Each of four gripping arms swings slowly through 35° on a fixed, hardened pin of 69.92 mm. The arm's hub is 139.7 mm long with an 82 mm bore, and takes one bush from each end; a grease supply comes out of the pin. The hub sits centred between two steel walls 156 mm apart, and the bushes must also guide it between them. The grip acts far in front of the hub and tips it on the pin with 24 kNm in daily use and 57 kNm at worst, and also presses it sideways with up to 235 kN. Ballast dust and rain get everywhere, and worn bushes must be replaceable. That makes 160 bushes a year.

The tipping moment decides this part, because it loads the outer edges of the bearing. So I make the bearing as long as the room allows: 66 mm in the hub plus a 7 mm flange at each end, 153.7 mm over both. Tipping then presses the edges with 6 × 24 kNm / (70 × 153.7²) = 87 MPa, 207 at worst, and the side force adds 23. That is much for greased bronze, so the bush is 16MnCr5, case-hardened and ground.

The 100 mm flange runs against the wall with 1.15 mm to spare on each side. Between the two bushes 7.7 mm stays open for grease.

The outside is 0.08 mm over the hub's bore, for the press fit. The hub's 9.8 mm wall gives too, so pressing closes the bore by only about 0.05: ground to 70.08, it ends near 70.03, 0.11 mm over the pin. That is still a good running play for a slow, greased pin of this size. A groove 3 mm wide under the flange lets the grinding wheel run out.

The model, in OpenSCAD:

```openscad
// Pivot bush.

$fn = 200;

BUSH_PRESS = 0.08;
PIVOT_D = 70;
HUB_SEAT = 82;
RELIEF_W = 3;
RELIEF_DEPTH = 0.5;

HUB_FLANGE = 7;
HUB_BUSH_L = 66;
bore = PIVOT_D;
seat = HUB_SEAT;
length = HUB_BUSH_L;
flange_d = 100;
flange_t = HUB_FLANGE;

bore_chamfer = 0.6;
seat_chamfer = 1;
flange_chamfer = 0.5;

r = (seat + BUSH_PRESS) / 2;
inside = (bore + BUSH_PRESS) / 2;
neck = [[r, -RELIEF_W], [r - RELIEF_DEPTH, -RELIEF_W], [r - RELIEF_DEPTH, 0]];

// The half section (r, z) of the bush
module section() {
    polygon(concat(
        [
            [inside + bore_chamfer, flange_t],
            [inside, flange_t - bore_chamfer],
            [inside, -length + bore_chamfer],
            [inside + bore_chamfer, -length],
            [r - seat_chamfer, -length],
            [r, -length + seat_chamfer]
        ],
        neck,
        [
            [flange_d / 2, 0],
            [flange_d / 2, flange_t - flange_chamfer],
            [flange_d / 2 - flange_chamfer, flange_t]
        ]
    ));
}

rotate_extrude()
    section();
```
